Please design the plate that holds one end of a toy car's front axle and supports the sloping nose panel. A car has two alike, so we need 100,000 a year.

Take the deck's top face over the axle as zero, x forward. The deck is 2.5 mm thick and has a 12.1 × 2.6 mm slot centred at x 0, with 2.4 mm holes at x ±8.6 for 2.3 × 7 screws from below. The 2 mm axle turns 6 mm below zero.

The nose is a 2.5 mm sheet falling forward at 24.5 degrees. The underside of its 2.4 mm screw hole lies at x 2, height 10. A notch edge 4.6 mm ahead of the hole, along the slope, must find a stop on this plate; ahead of it the nose runs inside the plates.

A child may push a wheel inward with 40 N, which reaches this plate at the axle. Stay between x −35 and 38, where the rear plate and the bumper end. Indoor use.

A 40 N push at the axle has a 6 mm lever to the deck's top. On a lug 12 mm wide in 2.5 mm plywood that gives 40 × 6 / 12.5 = 19 MPa, against about 45 MPa when the face grain runs down the lug. So the plate is laser-cut plywood with its grain set that way, and the axle runs in a plain 2.2 mm hole.

The top edge follows the nose's slope. A step 4.7 mm ahead of the screw stands 2.5 mm high, as thick as the nose. The notch stands 0.1 mm from it, so the step backs up the screw against a knock down the slope. From there the edge runs on practically flush with the nose's top and ends in a tip 0.7 mm high.

Screws bite into 1.5 mm slits, 5 mm deep: two from the standing edge and one square to the slope. One small triangular window lightens the rear.

The model, in FreeCAD:

```python
"""Front side plate."""

import FreeCAD as App
import Part
from FreeCAD import Vector
from math import cos, degrees, radians, sin

AXLE_DROP = 6  # from the top of the deck down to the axles
PLY = 2.5
SLIT_W, SLIT_DEPTH = 1.5, 5
POINT_R = 0.2  # at the sharp corners of windows
AXLE_HOLE_D = 2.2
LUG_W, LUG_H, LUG_R = 12, 9.5, 2.5
LUG_SCREW_X = 8.6  # each side of the axle
NOSE_SEAT, NOSE_TILT = (2, 10), 24.5
NOSE_SHOULDER = 4.7  # the nose butts against a step here
NOSE_SEAT_REAR, FRONT_PLATE_REAR, FRONT_PLATE_STEP = -9, -24.6, 2.2
FRONT_PLATE_HEEL, FRONT_PLATE_TIP, TIP_H = -29.2, 28.5, 0.7
FRONT_PLATE_WINDOW = [(-9.7, 10), (-21, 10), (-19, 14.3)]


def on_slope(seat, tilt, along, above=0):
    """A point measured forward along a sloping edge, and square to it."""
    a = radians(tilt)
    return (seat[0] + along * cos(a) + above * sin(a), seat[1] - along * sin(a) + above * cos(a))


def prism(points):
    """A straight-sided outline, as thick as the ply."""
    corners = [Vector(x, y, 0) for x, y in points]
    return Part.Face(Part.makePolygon(corners + corners[:1])).extrude(Vector(0, 0, PLY))


def windows(outlines):
    """Angular openings, with their needle points rounded."""
    openings = []
    for points in outlines:
        opening = prism(points)
        corners = [Vector(x, y, PLY / 2) for x, y in points]
        needles = []
        for k, p in enumerate(corners):
            if degrees((corners[k - 1] - p).getAngle(corners[(k + 1) % len(corners)] - p)) < 40:
                needles += [e for e in opening.Edges if e.CenterOfMass.distanceToPoint(p) < 1e-4]
        if needles:
            opening = opening.makeFillet(POINT_R, needles)
        openings.append(opening)
    return openings


def axle_lug():
    """The tongue of a side plate that passes down through the deck and carries the axle."""
    lug = Part.makeBox(LUG_W, LUG_H, PLY, Vector(-LUG_W / 2, -LUG_H, 0))
    corners = [e for e in lug.Edges if e.BoundBox.ZLength > PLY / 2 and e.CenterOfMass.y < -LUG_H / 2]
    lug = lug.makeFillet(LUG_R, corners)
    return lug.cut(Part.makeCylinder(AXLE_HOLE_D / 2, PLY, Vector(0, -AXLE_DROP, 0)))


def slits(places):
    """Screw slits that rise from the edge which stands on the deck."""
    return [Part.makeBox(SLIT_W, SLIT_DEPTH, PLY, Vector(x - SLIT_W / 2, 0, 0)) for x in places]


def top_slit(seat, tilt):
    """The screw slit in a sloping top edge."""
    cut = Part.makeBox(SLIT_W, 2 * SLIT_DEPTH, PLY, Vector(-SLIT_W / 2, -SLIT_DEPTH, 0))
    cut.rotate(Vector(0, 0, 0), Vector(0, 0, 1), -tilt)
    cut.translate(Vector(seat[0], seat[1], 0))
    return cut


steps = [(NOSE_SHOULDER, PLY), (NOSE_SHOULDER, 0), (NOSE_SEAT_REAR, 0), (NOSE_SEAT_REAR, -FRONT_PLATE_STEP), (FRONT_PLATE_REAR, -FRONT_PLATE_STEP)]
top = [on_slope(NOSE_SEAT, NOSE_TILT, along, above) for along, above in steps]
plate = prism([(FRONT_PLATE_HEEL, 0), (FRONT_PLATE_TIP, 0), (FRONT_PLATE_TIP, TIP_H)] + top)
plate = plate.fuse(axle_lug()).removeSplitter()
for opening in windows([FRONT_PLATE_WINDOW]) + slits((-LUG_SCREW_X, LUG_SCREW_X)) + [top_slit(NOSE_SEAT, NOSE_TILT)]:
    plate = plate.cut(opening)

result = plate.removeSplitter()
Part.show(result)
```
